An arm holds the padded shell that keeps a standing rider's shin from buckling forward. It pivots on an M8 clamp stud beside the platform's column and is set by hand over 8° each way. On the pivot it is joined to a 50 mm steel friction disc, which has a 5 mm stop pin 14 mm ahead of the stud. The shell's bracket is bolted on with two M5 screws, 133 mm behind the pivot and 48 and 76 mm above it. The shin pushes forward with up to 400 N at the height of those screws, as much as 48 mm to the side of the arm's middle plane. Two go into each machine, 40 a year, for indoor use.

The side offset matters most here, since it bends the arm across its thin direction. I use 6.35 mm S355, laser-cut and welded to the friction disc; the stud and pin holes, 8.2 and 5 mm, are finished after welding, so that they line up.

Round the pivot the arm is 54 mm wide, to back the disc. It narrows to 30 mm and widens again to take both M5 screws. An 8 mm slot begins near the narrowest place and leaves 22 mm. There the offset gives 17.6 N m / 148 mm³ = 119 MPa, and the lift of the load above the pivot adds about 20. As the arm rises to the rear, the offset also twists it, with about 40 MPa of shear. Together they stay under half of 355 MPa.

A second slot nearer the screws saves a little more mass. The front end has a small lobe with a 6.5 mm hole.

CAD program (build123d, mm):

```python
"""Shin arm, drawn in the machine's own place: x runs to the rear and y up, and the pivot lies at (15, 307), not at the origin."""

from math import asin, atan2, cos, degrees, dist, radians, sin
from build123d import *

def polar(r, angle, centre=(0, 0)):
    return centre[0] + r * cos(radians(angle)), centre[1] + r * sin(radians(angle))


THICK = 6.35
CLEAR = {3: 3.4, 4: 4.5, 5: 5.5, 6: 6.6, 8: 9}  # clearance holes by thread
SHIN_PIVOT = (15, 307)
SHIN_BOLT_Z = (355, 383)
SHIN_BOLT_Y = 148
SHIN_BORE = 8.2
SHIN_STOP = (-14, 0)
DOWEL_D = 5
SHIN_RISE = degrees(atan2(sum(SHIN_BOLT_Z) / 2 - SHIN_PIVOT[1], SHIN_BOLT_Y - SHIN_PIVOT[0]))


def shifted(points, by):
    return [(p[0] + by[0], p[1] + by[1], *p[2:]) for p in points]


def face_of(runs):
    """A face from runs of (start, middle, end) arcs or single corners, which straight lines join."""
    edges = []
    for run, following in zip(runs, runs[1:] + runs[:1]):
        if len(run) == 3:
            edges.append(Edge.make_three_point_arc(*run))
        if dist(run[-1], following[0]) > 1e-6:
            edges.append(Edge.make_line(run[-1], following[0]))
    face = Face(Wire(edges))
    return face if face.normal_at().Z > 0 else -face


def belt(circles):
    """An outline that runs anticlockwise round circles (x, y, radius) like a belt; a negative radius is a hollow, 0 a corner."""
    ways = [degrees(atan2(b[1] - a[1], b[0] - a[0]) - asin((b[2] - a[2]) / dist(a[:2], b[:2]))) - 90 for a, b in zip(circles, circles[1:] + circles[:1])]
    runs = []
    for (x, y, r), come, go in zip(circles, ways[-1:] + ways[:-1], ways):
        sweep = (go - come) % 360 if r > 0 else -((come - go) % 360)
        runs.append([polar(r, come + k * sweep / 2, (x, y)) for k in range(3)] if r else [(x, y)])
    return face_of(runs)


def slot(a, b, width):
    return belt([(*a, width / 2), (*b, width / 2)])


def holes(places, d):
    """Round holes in the sketch that is being drawn; tapped holes have their thread's diameter."""
    with Locations(*[p[:2] for p in places]):
        Circle(d / 2, mode=Mode.SUBTRACT)


def pierced(face, cuts=(), **rounds):
    """A panel less its windows, and less round holes given as name=(places, diameter)."""
    with BuildSketch() as panel:
        add(face)
        for cut in cuts:
            add(cut, mode=Mode.SUBTRACT)
        for places, d in rounds.values():
            holes(places, d)
    return panel.sketch.face()


def plate(face, t, cuts=(), **rounds):
    """A flat piece: its outline less windows and round holes, raised to the sheet's thickness."""
    with BuildPart() as piece:
        extrude(pierced(face, cuts, **rounds), t, dir=(0, 0, 1))
    return piece.part


SHIN_BOLTS = [(SHIN_BOLT_Y, z) for z in SHIN_BOLT_Z]

along = lambda s, w=0: polar(w, SHIN_RISE + 90, polar(s, SHIN_RISE, SHIN_PIVOT))
outline = belt([(*along(-30), 16), (*along(-27, -25), -8), (*SHIN_PIVOT, 27), (*along(38, -29), -14), (*SHIN_BOLTS[0], 10),
    (*SHIN_BOLTS[1], 10), (*along(38, 29), -14), (*SHIN_PIVOT, 27), (*along(-27, 25), -8)])
cuts = [slot(along(40), along(72), 8), slot(along(88), along(118), 8)]

result = plate(outline, THICK, cuts, pivot=([SHIN_PIVOT], SHIN_BORE), dowel=(shifted([SHIN_STOP], SHIN_PIVOT), DOWEL_D),
    lobe=([along(-35)], 6.5), bolts=(SHIN_BOLTS, CLEAR[5]))
```
